- Job: seal the foot of an upright air duct that carries dust from a robot vacuum up to a bag.
- Datum: the floor of the socket in which the duct stands.
- Socket: 32.3 mm square at its floor, 32.5 mm at its mouth 12 mm higher, corners about 4 mm radius. A 27 mm square opening goes through the floor.
- Duct: 32 mm square outside, wall 1.5 mm, corner radius 4 mm. Its end stands 2 mm above the floor.
- Inside is suction, outside the fan's exhaust. Neither part moves once assembled.
- 100,000 a year.

The gap is 2 mm and depends on several mouldings, so the seal must take up some error with little force. Soft foam 3 mm thick, squeezed by a third, does that, and a steel-rule die cuts it from sheet without a mould.

The outside is 32.2 mm square with 4.1 mm corners, which drops into the socket and centres itself. The hole is 26 mm square, so the ring is 3.1 mm wide. The duct's wall presses on only 1.5 mm of that, but a ring narrower than it is thick would roll over when it is laid in. The cost is a soft edge that stands 0.5 mm into the 27 mm opening on each side.

CAD program (FreeCAD, mm):

```python
"""Riser gasket."""

import FreeCAD as App
import Part
from FreeCAD import Vector

FOAM = 3  # section of the die-cut seals, which are squeezed by about a third
RISER_W = 32


def rounded_block(w, h, r, thickness=FOAM):
    block = Part.makeBox(w, h, thickness, Vector(-w / 2, -h / 2, 0))
    corners = [e for e in block.Edges if e.BoundBox.ZLength > thickness / 2]
    return block.makeFillet(r, corners)


def make_riser_gasket():
    outer = rounded_block(RISER_W + 0.2, RISER_W + 0.2, 4.1)
    inner = rounded_block(RISER_W - 6, RISER_W - 6, 1)
    return outer.cut(inner)


result = make_riser_gasket()
Part.show(result)
```
